The fixed member of a three-member ball slide for a rack server. x runs rearward from the front post, y up from mid-height (down in the right rail, which takes the same part), z from this member's back toward the server.

- Guides two rows of 3 mm balls, centres at y ±17.65, z 9.25, from x 32 to 735. Drawn out, the balls press down with 519 N near x 77 and up with 319 N near x 375.
- The next member's web runs at z 3.5. Its stop arrives at x 250, y -11.6 to -4.6, with up to 1.1 kN.
- A lock tooth swings between y -4.6 and -0.6 and needs forward-facing faces at x 294 and 443, for 200 N.
- Front bracket: four 4 mm rivets, x 42 and 104, y ±12. Tail plate: four 3 mm rivets, x 716 and 728, y ±9, flush at the back.
- Guide blocks: one in the front of each raceway, to stop the ball retainer; each has two 2 mm pegs, x 38.5 and 45.5, z 4.9, staked outside the wall.
- Clip on the tail plate: one 4 mm rivet, x 727.5, y 0; its closed head, 5.6 mm wide, stands 0.5 mm out of the plate into this member's web and is closed from behind.
- Rear bracket: two M4 screws from behind, moved along a row at 31 mm pitch, x 510 to 696.
- Height under 44.45 mm; dry rooms; 100,000 a year.

Almost everything except the balls meets this member on its web, so I make it one channel of 1.5 mm S355, formed in a progressive die and zinc plated. The walls curl into raceways of 1.53 mm radius whose lips run 45 degrees past the balls' middle and reach 0.5 mm over them, so a row that goes slack still holds the members together. That makes the section 41.4 mm high.

Only 2 mm is free above the web. The stop and both lock faces are tabs lanced from it and stepped up 1.7 mm, leaving 0.3 mm under the moving web. The lock tabs end at y -3: the tooth engages by 2.4 mm and clears by 1.6 mm.

A 1.5 mm web holds only two M4 threads, so the seven screw holes have collars that bring the thread to 2.8 mm and still pass under the next member. The tail rivets sit in countersinks at the back. The four small holes near the front of the walls are drilled after forming.

The part in CadQuery (millimetres):

```python
"""Outer member."""

from math import cos, radians, sin, sqrt, tan
import cadquery as cq

T = 1.5  # outer and intermediate
MID_Z, TOP_Z = 3.5, 11.8  # both rails and a server of 426 pass between posts 450 apart
GROOVE_R = 1.53
GROOVE_SLOPE = 30
WALL_OFFSET = 1.45
OUTER_ROW_Y = 17.65
OUTER_ROW_Z = 9.25
WRAP = 45
SLOPE = tan(radians(GROOVE_SLOPE))
GROOVE_CORNER = (GROOVE_R + T / 2) / cos(radians(GROOVE_SLOPE))
GAP = 0.3
FLANGE_W = 43
FRONT_RIVETS = [(x, y) for x in (42, 104) for y in (-12, 12)]
SCREWS_X = (572, 696)
SCREW = 4
COLLAR_H = 1.3
TAPS = [(SCREWS_X[1] - k * (SCREWS_X[1] - SCREWS_X[0]) / 4, 0) for k in range(7)]
OUTER_X, OUTER_END = 32, 735
STOP_X, STOP_Y, STOP_W, STOP_L = 250, -6, 12, 18
LOCKS_X, LOCK_TIP_Y, LOCK_W, LOCK_L, STEP_H = (294, 443), -3, 8, 9, MID_Z - T - GAP
WINDOW_X, WINDOW_L, WINDOW_W = 329, 15, 7
OUTER_HOLE_X, OUTER_HOLE = 390, 7
BLOCK_X = 42
PEG = 2
PEG_PITCH = 7
PEG_Z = 4.9
PEGS_X = BLOCK_X - PEG_PITCH / 2, BLOCK_X + PEG_PITCH / 2
RIVET, SINK, HOLLOW_RIVET, HOLE_PLAY = 3, 4.8, 4, 0.1
PLATE_RIVETS = [(x, y) for x in (716, 728) for y in (-9, 9)]
CLIP_X = 727.5
CLIP_WINDOW = (9, 7)
STEP_PULL = STEP_H * (sqrt(2) - 1)
OUTER_LANCES = [dict(at=(STOP_X + STEP_PULL - STOP_L / 2, STOP_Y), w=STOP_W, l=STOP_L, angle=270, h=STEP_H)] + [
    dict(at=(x + LOCK_W / 2, LOCK_TIP_Y - STEP_PULL + LOCK_L / 2), w=LOCK_W, l=LOCK_L, angle=180, h=STEP_H) for x in LOCKS_X]


def bent(workplane, points, t, radii):
    """Section of a sheet from the corners of its middle line; radii are inside, one a corner."""
    points = [cq.Vector(*p) for p in points]
    runs = [(b - a).normalized() for a, b in zip(points, points[1:])]

    # ends of the flats on the middle line, each with its direction
    stations = [(points[0], runs[0])]
    for corner, into, onward, r in zip(points[1:-1], runs, runs[1:], radii):
        setback = (r + t / 2) * tan(into.getAngle(onward) / 2)
        stations += [(corner - into * setback, into), (corner + onward * setback, onward)]
    stations.append((points[-1], runs[-1]))

    left = [(p.x - d.y * t / 2, p.y + d.x * t / 2) for p, d in stations]
    right = [(p.x + d.y * t / 2, p.y - d.x * t / 2) for p, d in stations]
    outline = workplane.moveTo(*left[0])
    for side, across in ((left, right[-1]), (right[::-1], left[0])):
        for flat_end, bend_end in zip(side[1::2], side[2::2]):
            outline = outline.lineTo(*flat_end).tangentArcPoint(bend_end, relative=False)
        outline = outline.lineTo(*side[-1]).lineTo(*across)
    return outline.close()


def channel(x, half, t, radii):
    """Section at x that is the same on both sides of y = 0."""
    points = [(-y, z) for y, z in reversed(half)] + half
    return bent(cq.Workplane("YZ", origin=(x, 0, 0)), points, t, radii[::-1] + radii)


def curl(row_y, row_z, t, wrap):
    """Corner and free edge of the raceway that lies outside the balls, and ends wrap past their middle."""
    r, a = GROOVE_R + t / 2, radians(wrap)
    return [(row_y + r * cos(a) - run * sin(a), row_z + r * sin(a) + run * cos(a))
            for run in (-r * tan(radians(GROOVE_SLOPE + wrap) / 2), 0.1)]


def lance(body, z, t, at, w, l, angle, h):
    """A tab cut on three sides from the web whose middle plane is at z."""
    path = [(-l / 2 - 2, 0), (-l / 2, 0), (-l / 2 + h, h), (l / 2 - STEP_PULL, h)]
    opening = cq.Workplane("XY").box(w, l, t)
    tab = bent(cq.Workplane("YZ"), path, t, [t, t]).extrude(w / 2, both=True)
    opening, tab = [s.rotate((0, 0, 0), (0, 0, 1), angle).translate((*at, z)) for s in (opening, tab)]
    return body.cut(opening).union(tab)


groove, wall = curl(OUTER_ROW_Y, OUTER_ROW_Z, T, WRAP), OUTER_ROW_Y + WALL_OFFSET
half = [(wall, T / 2), (wall, OUTER_ROW_Z - (GROOVE_CORNER - WALL_OFFSET) / SLOPE), *groove]
above = cq.Workplane("XY", origin=(0, 0, TOP_Z))
below = cq.Workplane(cq.Plane(origin=(0, 0, 0), xDir=(1, 0, 0), normal=(0, 0, -1)))

member = channel(OUTER_X, half, T, [T, T, GROOVE_R]).extrude(OUTER_END - OUTER_X)
member = member.copyWorkplane(above).pushPoints(FRONT_RIVETS).hole(HOLLOW_RIVET + HOLE_PLAY)

collars = cq.Workplane("XY", origin=(0, 0, T)).pushPoints(TAPS).circle((SCREW + T) / 2).extrude(COLLAR_H)
member = member.union(collars)
member = member.copyWorkplane(above).pushPoints(TAPS).hole(SCREW)
member = member.copyWorkplane(above).pushPoints([(OUTER_HOLE_X, 0)]).hole(OUTER_HOLE)
member = member.copyWorkplane(below).pushPoints(PLATE_RIVETS).cskHole(RIVET + HOLE_PLAY, SINK, 90)

clip_window = cq.Workplane("XY").center(CLIP_X, 0).slot2D(*CLIP_WINDOW).extrude(TOP_Z, both=True)
window = (
    cq.Workplane("XY")
    .box(WINDOW_L, WINDOW_W, T, centered=(True, True, False))
    .edges("|Z")
    .fillet(2)
    .translate((WINDOW_X, 0, 0))
)
member = member.cut(clip_window).cut(window)

for tab in OUTER_LANCES:
    member = lance(member, T / 2, T, **tab)

pegs = (
    cq.Workplane("XZ")
    .pushPoints([(x, PEG_Z) for x in PEGS_X])
    .circle((PEG + HOLE_PLAY) / 2)
    .extrude(FLANGE_W / 2, both=True)
)
result = member.cut(pegs)
```
